Before the pump can hold an oven's door shut, a hand latch has to draw it in against springs and keep it there. It swings on the door's right edge and hooks over a post on the cabinet.

Datum: the pivot's axis, with x to the rear and y up, door closed.

- Pivot: a bush 8 mm in diameter. Between a nylon washer and the bush's head there are 3.7 mm, shared with a 0.5 mm wave washer.
- Post: 8 mm in diameter, at x = 35, y = 1.5 mm.
- Draw the door in by up to 3.5 mm. The springs push it out with up to 40 N at the latch.
- Stay shut by itself; open when lifted.
- A second 8 mm bush, 33 mm above the pivot, can serve as the stop when open.
- Gloved operators use one hand and less than 50 N, on a 25 mm ball knob with M6 thread.
- 400 a year.

The latch must pull, hold itself and open with a light lift. One flat plate does all three, laser-cut from 3 mm 304, which fits the 3.7 mm on the pivot with room for the wave washer.

A slot, open downward, drops over the post. Its far wall is straight, 39 mm from the pivot. The post first meets it 16 mm below the pivot's level, where the distance between pivot and post is √(35² + 16²) ≈ 38.5 mm. Closed it is 35 mm, so the door comes in by 3.5 mm.

The slot's end stops on the post 1.5 mm past centre, so the springs push the latch further shut. The mouth widens to about 16 mm to catch the post.

The knob's stud is welded on 58 mm from the pivot. Where the post first meets the wall, the latch is still lifted by about 27 degrees, so the post presses square on the wall with up to 40 / cos 27° ≈ 45 N. Pushing straight down, the hand needs at most 45 × 16 / (58 × cos 27°) ≈ 14 N before friction. Above the slot 12.5 mm of plate remains, stressed at that moment to at most about 17 MPa: 45 × 27.8 / (3 × 12.5² / 6) + 45 / 37.5. Closed, it is about 6.3 MPa: 40 × 10.3 / (3 × 12.5² / 6) + 40 / 37.5.

When lifted, the plate's top edge, 18 mm above the pivot, meets the second bush after 48 degrees.

The part in FreeCAD (millimetres):

```python
"""Latch."""

import FreeCAD as App
import Part
from FreeCAD import Vector

THICK = 2
GAP = 0.3
LATCH_T, LATCH_R, LATCH_HUB, LATCH_BACK, LATCH_GRIP, PAST_CENTRE = 3, 35, 9, 18, 58, 1.5
BUSH_D = 8


def upright(shape):
    return [e for e in shape.Edges if abs(e.CenterOfMass.z - LATCH_T / 2) < 1e-4]


r, low = BUSH_D / 2, -16
latch = Part.makeBox(LATCH_GRIP + 12 - 16, LATCH_BACK - low, LATCH_T, Vector(16, low, 0))
latch = latch.makeFillet(3, upright(latch))

# the hub's round end, run straight into the block
hub = Part.Wire([
    Part.Arc(Vector(0, LATCH_HUB, 0), Vector(-LATCH_HUB, 0, 0), Vector(0, -LATCH_HUB, 0)).toShape(),
    Part.makePolygon([
        Vector(0, -LATCH_HUB, 0),
        Vector(2 * LATCH_HUB, -LATCH_HUB, 0),
        Vector(2 * LATCH_HUB, LATCH_HUB, 0),
        Vector(0, LATCH_HUB, 0),
    ]),
])
latch = latch.fuse(Part.Face(hub).extrude(Vector(0, 0, LATCH_T))).removeSplitter()

points = [(r, r), (-r - 1, r), (-r - 1, 0), (-r - 8, low - 2), (r, low - 2), (r, r)]
outline = Part.makePolygon([Vector(LATCH_R + x, PAST_CENTRE + y, 0) for x, y in points])
slot = Part.Face(outline).extrude(Vector(0, 0, LATCH_T))
slot = slot.makeFillet(
    THICK, [e for e in upright(slot) if abs(e.CenterOfMass.y - (PAST_CENTRE + r)) < 1e-4]
)
latch = latch.cut(slot)
latch = latch.cut(Part.makeCylinder(r + GAP / 2, LATCH_T))

result = latch.removeSplitter()
Part.show(result)
```
